Inside a hollow robot joint, a thin steel tube carries cables through the motor and also turns an encoder ring at its far end. This part seats the tube's near end in the output flange.

- The tube is 31 mm outside. The flange has a bore of 33.06 mm, 17 mm deep. The tube's end stands 1 mm off the floor of that bore, and has a 1 mm chamfer outside.
- A ball bearing holds the tube's other end, 232 mm away. The two seats can be up to 0.4 mm out of line, and the bearing should then feel no more than about 10 N.
- The tube must turn with the flange without play. Bearing drag is 0.05 N m, and the encoder counts 262,144 steps a turn; an error of two steps is allowed.
- Some grease may reach it.
- 400 a year.

The seat must be stiff in twist but soft in tilt, which a thin rubber sleeve does if it is bonded on both faces. A metal press fit would force the misalignment into the small bearing.

The sleeve is 12 mm long and about 1 mm thick, cut from NBR tube, which stands grease. It lies on the floor of the flange's bore, so the tube's gap and chamfer leave 10 mm of it bonded to the tube. Drag of 0.05 N m at 16 mm radius is 3.1 N over 1,000 mm² of rubber. At a shear modulus of about 4 MPa and a wall of 0.97 mm that turns the tube by some 0.0027 degrees, only just under two steps, which are 0.00275. I ask for 90 Shore A to get that modulus, and it must be measured before the first batch is cut, since softer rubber would miss.

In tilt, 0.4 mm over 232 mm moves the sleeve's ends by only 0.01 mm, about a hundredth of the wall. I estimate roughly 10 N at the bearing, still to be tested. The bore is 31.06 mm, to leave room for adhesive.

The model, in CadQuery:

```python
"""Large tube bush."""

import cadquery as cq

GLUE_PLAY = 0.06
TUBE_D = 31
TUBE_BUSH = (1, 12)

BUSH_D = TUBE_D + 2 * TUBE_BUSH[0]


def make_tube_bush():
    """Of 90 Shore A, bonded inside and out. It turns the wire tube without play and lets it tilt: 0.4 off line puts about 10 N on the tail bearing."""
    return (
        cq.Workplane("XY")
        .circle(BUSH_D / 2)
        .circle((TUBE_D + GLUE_PLAY) / 2)
        .extrude(TUBE_BUSH[1])
    )


result = make_tube_bush()
```
